Smooth metal parts of up to 1.5 kg slip in our gripper's aluminium fingers, so each finger gets two soft faces. Design that face.

It sits in a recess of 12.8 x 9.8 mm, 2 mm deep, with 2.9 mm corner radii. The finger's surface around it mustn't touch the work. With the gripper open, the finger surfaces are 44 mm apart, and at least 40 mm must stay free between the soft faces.

A finger presses with 45 N, shared by its two faces, and the work hangs by friction alone. Parts may carry a film of oil. The rooms are dry, 5 to 40 °C. A robot has four of these, which makes 2,400 a year; they wear, and are replaced.

Friction does the work here. The part weighs 14.7 N and two fingers press with 45 N each, so a coefficient of 0.16 is the bare minimum. Rubber gives about 0.5 when dry: 2 × 45 × 0.5 = 45 N, three times the weight. I choose nitrile because it stands oil; the grip on oily parts still wants a test.

The pad is cut by laser from 3 mm sheet, which needs no mould for a piece that wears out. It stands 1 mm proud of the finger and leaves 42 mm between opposite faces.

At 12 x 9 mm it has 0.4 mm of room all round, so it drops in easily, and the rubber can spread a little under load. The 2.5 mm corners follow the recess. Pressure is low: 22.5 N on about 103 mm² is 0.22 MPa. The pad is glued to the recess's floor. If the glue gives way, the recess's walls keep the pad from sliding while the fingers press, but only the glue keeps it from dropping out when they open, so a loose pad must be glued in again before the gripper is used.

The part in OpenSCAD (millimetres):

```openscad
// Grip pad.

$fn = 96;

GRIP_PAD = [12, 9, 2.5];
GRIP_PAD_H = 3;

module pad(w, h, r) {
    offset(r = r)
        square([w - 2 * r, h - 2 * r], center = true);
}

linear_extrude(GRIP_PAD_H)
    pad(GRIP_PAD[0], GRIP_PAD[1], GRIP_PAD[2]);
```
